In a toy quadcopter a lithium pouch cell lies between the battery door and a fixed stop above it. We need something that keeps it from rattling without pressing it hard.

From the door's inner face to the stop is 9.7 mm. The cell is 32 x 20.5 mm, weighs 9.5 g and is 7.5 mm thick when new; it may swell to 8.1 mm. Its centre lies about 4 mm nearer the nose than the middle of the door. The door's inner face is flat there, but has cooling slots from 7.3 mm either side of the cell's centre, toward nose and tail, and these must stay open.

The piece has to stay on the door when the cell is changed. The craft falls from 1 m now and then. One per craft, 100,000 a year.

A new cell leaves 9.7 - 7.5 = 2.2 mm, a swollen one 1.6 mm. The piece must fill both gaps softly, so it is polyurethane foam, 3 mm thick when free. It is squeezed by 27 % under a new cell and by 47 % under a swollen one, so it always presses and never goes solid.

The square measures 12 x 12 mm and is stuck on under the cell's centre, not in the middle of the door, where it would cover a slot. It ends 1.3 mm before the cooling slots on either side, and it pushes on the middle of the pouch, away from its edges.

The foam comes self-adhesive on a roll and is cut with a steel-rule die, so it needs no separate glue and stays on the door. The corners have a radius of 1.5 mm, because sharp ones start to peel first.

CAD program (CadQuery, mm):

```python
"""Foam pad."""

import cadquery as cq

PAD = (12, 12, 3)
PAD_CORNER = 1.5

result = (
    cq.Workplane("XY")
    .rect(PAD[0], PAD[1])
    .extrude(PAD[2])
    .edges("|Z")
    .fillet(PAD_CORNER)
)
```
